- Takes 9 W of heat from an LED strip at the edge of a thin, fanless panel light and spreads it over the back.
- The strip is 345 x 6 x 1 mm and stands on edge. Its back takes thermal tape, 5 mm wide and 0.25 mm thick.
- Datum: the rear face of a flat reflector. The strip rises 1.25 mm behind it and reaches 4.75 mm in front of it. Housing ribs start 2.75 mm behind it.
- Foam pads between ribs and spreader press the reflector forward.
- Case bosses leave 337 mm of length.
- A radio antenna needs a metal-free zone, 10 to 50 mm to one side of the strip's middle, from 24 mm inboard of the strip.
- Rooms up to 35 °C. Two per light: 40,000 a year.

Heat must travel sideways through thin metal, so conductivity decides. In 0.6 mm aluminium 1050, 334 mm long, a leg 100 mm wide drops about 9 x 0.1 / (2 x 220 x 0.0002) = 10 K from strip to far end. Steel of the same thickness would drop over 40 K.

The piece is an L. A 6.6 mm flange takes the tape and the strip, and the leg lies on the reflector, where the foam can press on it. The strip's edge stands 1.25 mm behind the reflector, so the leg starts higher, passes the strip with 0.3 mm to spare, and steps down 1.55 mm after a 5 mm rim. The step slopes at only 15 degrees, which is easy to bend in thin sheet.

A notch 44 mm wide, starting 22 mm from the flange's outer face, clears the antenna. Both spreaders have it, so one blanking tool and one bending set-up serve both sides. The inside bend radius equals the sheet's thickness.

CAD program (CadQuery, mm):

```python
"""Heat spreader. Its flange carries the strip; its leg steps down to lie on the reflector.
Drawn with Z pointing to the light's front: the reflector's rear face is at z = 2.15, and Y runs inboard from the flange's outer face"""

from math import radians, tan
import cadquery as cq

spreader_l = 334
spreader_leg = 100
spreader_h = 6.6
spreader_t = 0.6
spreader_r = 0.6
spreader_rim, joggle, joggle_angle, notch_x, notch_y = 5, 1.55, 15, (8, 52), 22  # the notch keeps metal 15 from the radio's antenna

joggle_end = spreader_rim + joggle / tan(radians(joggle_angle))
miter = spreader_t / 2 * tan(radians(joggle_angle / 2))

# Bends of the sheet, as (y, z) on its lower and upper faces
lower = [(0, 0), (spreader_rim + miter, 0), (joggle_end + miter, joggle)]
upper = [(spreader_t, spreader_t), (spreader_rim - miter, spreader_t), (joggle_end - miter, joggle + spreader_t)]

spreader_line = [(0, spreader_h), *lower, (spreader_leg, joggle),
                 (spreader_leg, joggle + spreader_t), *reversed(upper), (spreader_t, spreader_h)]

spreader = cq.Workplane("YZ").polyline(spreader_line).close().extrude(spreader_l / 2, both=True)

# Inside and outside radii of the bends
for radius, bends in [(spreader_r, (upper[0], upper[1], lower[2])),
                      (spreader_r + spreader_t, (lower[0], lower[1], upper[2]))]:
    for y, z in bends:
        spreader = spreader.edges(cq.selectors.NearestToPointSelector((0, y, z))).fillet(radius)

notch = (
    cq.Workplane("XY")
    .center(sum(notch_x) / 2, notch_y + spreader_leg / 2)
    .rect(notch_x[1] - notch_x[0], spreader_leg)
    .extrude(spreader_h)
    .edges("|Z")
    .fillet(3)
)

result = spreader.cut(notch)
```
